Sparks from a small grinding wheel, 18 mm behind the chest of a toy robot, must show red through an opening in its 0.25 mm chest plate, and none may come out. The opening lies in a flat area, 20.5 mm tall, 17.2 mm wide above and 11.6 mm below; the pane goes behind it and must stay inside the plate's outline, 12.9 mm from the centre line above and 9.4 mm at the waist. Two clips, 4 mm wide, run into the opening from the middle of its top and bottom edges, step back 1.5 and 0.9 mm inside those edges, and end 0.8 mm further on behind the pane; 100,000 panes a year are needed.

A flat pane needs only an outline, so I cut it with a steel-rule die from red translucent sheet. Polycarbonate of a V0 grade stops burning by itself if a hot particle lands on it. At 0.5 mm it is stiff enough to lie flat and thin enough for the die.

It laps 2.4 mm behind the plate at the top, the bottom and the upright sides. That makes it 22 mm wide above and 16.4 mm below, still inside the plate's outline at the waist.

The pane has no notches for the plate's two clips. They would let pane and plate be handled as one piece until they are in the body, but they would reach 1.5 and 0.9 mm into the opening. With 0.15 mm of play, a slit of that width would stay open on both sides of each clip, and fine sparks could come out through it. So solid sheet covers the whole opening.

I have asked the plate's designer to leave off both clips, over their full 4 mm width, from the opening's edges on. Left on, they would strike the sheet and hold the plate off its seat. The pane is laid in its own seat in the body before the plate goes on: a ledge 1.9 mm wide backs its upright sides, and the plate holds it from the front.

The part in OpenSCAD (millimetres):

```openscad
// Window.

$fn = 96;

WINDOW = [[8.6, 90], [8.6, 79], [5.8, 76], [5.8, 69.6]];
PANE_T = 0.5;
CHEST = [-36.6, 67];
CHEST_TILT = 5.5;
PANE_LAP = 2.4;
PANE_R = 1;

function both_sides(half) =
    concat(half, [for (i = [len(half) - 1 : -1 : 0]) [-half[i][0], half[i][1]]]);

// How far up the plate's flat part the height z lies.
function on_chest(z) = (z - CHEST[1]) / cos(CHEST_TILT);

// The pane's outline up the plate's flat part, without notches, so that no spark gets past.
function pane_corners() =
    let (
        wide = WINDOW[0][0] + PANE_LAP,
        narrow = WINDOW[3][0] + PANE_LAP,
        top = on_chest(WINDOW[0][1]),
        bottom = on_chest(WINDOW[3][1])
    )
    both_sides([
        [wide, top + PANE_LAP],
        [wide, on_chest(WINDOW[1][1]) - 0.5],
        [narrow, on_chest(WINDOW[2][1]) - 0.5],
        [narrow, bottom - PANE_LAP]
    ]);

// A polygon with its inner and outer corners rounded.
module rounded(corners, radius) {
    offset(r = radius)
        offset(r = -2 * radius)
            offset(delta = radius)
                polygon(corners);
}

module pane() {
    linear_extrude(PANE_T)
        rounded(pane_corners(), PANE_R);
}

pane();
```
